This panel closes the cable window at the back of a robot's base and carries everything that plugs in there. Measure from the window's centre. The window is 232 wide and 90 high; the flat casting round it reaches 145 to each side, 65 up and 72 down.

It carries:
- two bulkhead sockets, bodies 34 × 64, flanges 43 × 93, screws on 32 × 83; their plugs are 58 wide over the levers;
- behind them, midway between the two, a cable clamp on two M4 studs 40 apart;
- a removable lid, 98 × 96, screws on 80 × 82, with a battery and board on its back that take up 82 × 72, but leave at least 9 × 8 free at each corner.

Nobody can reach behind the panel once it is on. Expect dust and splashes (IP54) and tugs on the cables. 1,500 a year.

Nobody can hold a nut behind the panel, so I tap the sheet itself. At 4 mm thick it gives an M4 screw almost six threads. DC01 sheet is laser-cut, then drilled and tapped in a jig, and painted.

The panel is 264 × 120 mm and overlaps the window by 16 mm at the sides and 15 mm above and below. Six M5 screws sit in that rim. The sockets stand 66 mm apart, at 74 and 8 mm left of centre as seen from inside the base, which leaves 8 mm between the plugs' levers. The clamp's two threads lie between them.

The lid goes 71 mm to the right, where its edge just clears the nearer lever by 1 mm. Its opening is 86 × 76 mm, so battery and board pass with 2 mm on every side and come out together with the lid.

Metal on metal would miss IP54, both at the panel's rim and under the lid. So a bead of silicone sealant goes round the window, in the 5 mm between its edge and the screw holes. It has to be cut if the panel ever comes off, but battery and board leave by the lid. The clamp's two threads run through to the outside, so its studs go in with thread sealant.

Of the lid's designer I ask a 1 mm rubber gasket under the lid, 98 × 96 mm outside and 86 × 76 mm inside. Its inner corners take the opening's 10 mm radius, which leaves 2.5 mm of rubber beside each screw hole; square ones would leave less than 1 mm. The lid's screws are M4 × 10: through 4 mm of lid and 1 mm of rubber, they still fill the panel's threads.

The model, in build123d:

```python
"""Connector panel. The origin is the window's centre, on the casting's face; +z points out of the base and +y down, so +x is to the right as seen from inside."""

import math
from collections import namedtuple
from build123d import *

RIGHT = (1, 0, 0)
BACK = (0, 1, 0)
UP = (0, 0, 1)
PITCH = {3: 0.5, 4: 0.7, 5: 0.8, 6: 1.0, 8: 1.25, 10: 1.5, 12: 1.75, 16: 2.0}
CLEARANCE = {3: 3.4, 4: 4.5, 5: 5.5, 6: 6.6, 8: 9, 10: 11, 16: 18}
Holes = namedtuple("Holes", "points out d depth tap sink", defaults=(False, None))


def moved(point, way, by):
    return tuple(p + w * by for p, w in zip(point, way))


def polar(radius, angle):
    return radius * math.cos(math.radians(angle)), radius * math.sin(math.radians(angle))


def spread(at, out, offsets):
    """Points on the face through `at`; offsets count along the two other axes, in their order."""
    u, v = [axis for axis, part in zip((RIGHT, BACK, UP), out) if not part]
    return [moved(moved(at, u, a), v, b) for a, b in offsets]


def corners(width, height, turn=0):
    c, s = polar(1, turn)
    return [((a * width * c - b * height * s) / 2, (a * width * s + b * height * c) / 2) for a, b in ((1, 1), (-1, 1), (-1, -1), (1, -1))]


PANEL_SIZE = (264, 120)
PANEL_SHEET = 4
PANEL_SCREWS = [(u, v) for u in (-124, 0, 124) for v in (-53, 53)]  # the bead of sealant runs between them and the window
SOCKET_PLACES = (-74, -8)
SOCKET_CUTOUT = (35, 65)
SOCKET_SCREWS = corners(32, 83)
FRAME_PLACE = sum(SOCKET_PLACES) / 2
FRAME_SCREWS = [(0, -20), (0, 20)]
LID_PLACE = 71
LID_WINDOW = (86, 76)
LID_SCREWS = corners(80, 82)
PANEL_SOCKET_TAPS = Holes([(x + u, v, PANEL_SHEET) for x in SOCKET_PLACES for u, v in SOCKET_SCREWS], UP, 4, PANEL_SHEET, True)
PANEL_FRAME_TAPS = Holes(spread((FRAME_PLACE, 0, PANEL_SHEET), UP, FRAME_SCREWS), UP, 4, PANEL_SHEET, True)
PANEL_LID_TAPS = Holes(spread((LID_PLACE, 0, PANEL_SHEET), UP, LID_SCREWS), UP, 4, PANEL_SHEET, True)


def face_at(at, out):
    """The plane through a point that looks along `out`."""
    return Plane(at, x_dir=UP if out[0] and out[1] else BACK if out[0] else RIGHT, z_dir=out)


def outline(points, plane=Plane.XY, inset=0):
    """A sketch through corners (u, v) or (u, v, radius), drawn in by `inset` all round."""
    if sum(a[0] * b[1] - a[1] * b[0] for a, b in zip(points, points[1:] + points[:1])) < 0:
        points = points[::-1]
    with BuildSketch(plane) as sketch:
        Polygon(*[p[:2] for p in points], align=None)
        for u, v, radius in (p for p in points if len(p) == 3 and p[2]):
            fillet(sketch.vertices().sort_by_distance((u, v, 0))[0], radius)
        if inset:
            offset(amount=-inset)
    return sketch.sketch


def discs(points, out, d):
    with BuildSketch(*[face_at(p, out) for p in points]) as sketch:
        Circle(d / 2)
    return sketch.sketch


def drill(*patterns):
    for holes in patterns:
        if holes.sink:
            extrude(discs(holes.points, holes.out, holes.sink[0]), holes.sink[1], mode=Mode.SUBTRACT)
        extrude(discs(holes.points, holes.out, holes.d), -holes.depth, mode=Mode.SUBTRACT)
        if holes.tap:
            extrude(discs(holes.points, holes.out, holes.d - PITCH[holes.d]), -holes.depth - 2 * PITCH[holes.d], mode=Mode.SUBTRACT)


def panel_outline(size, radius, at=(0, 0)):
    return [(at[0] + u, at[1] + v, radius) for u, v in corners(*size)]


with BuildPart() as panel:
    extrude(outline(panel_outline(PANEL_SIZE, 8)), PANEL_SHEET)
    for x in SOCKET_PLACES:
        extrude(outline(panel_outline(SOCKET_CUTOUT, 2, (x, 0))), PANEL_SHEET, mode=Mode.SUBTRACT)
    extrude(outline(panel_outline(LID_WINDOW, 10, (LID_PLACE, 0))), PANEL_SHEET, mode=Mode.SUBTRACT)
    with Locations(*PANEL_SCREWS):
        Hole(CLEARANCE[5] / 2)
    drill(PANEL_SOCKET_TAPS, PANEL_FRAME_TAPS, PANEL_LID_TAPS)

result = panel.part
```
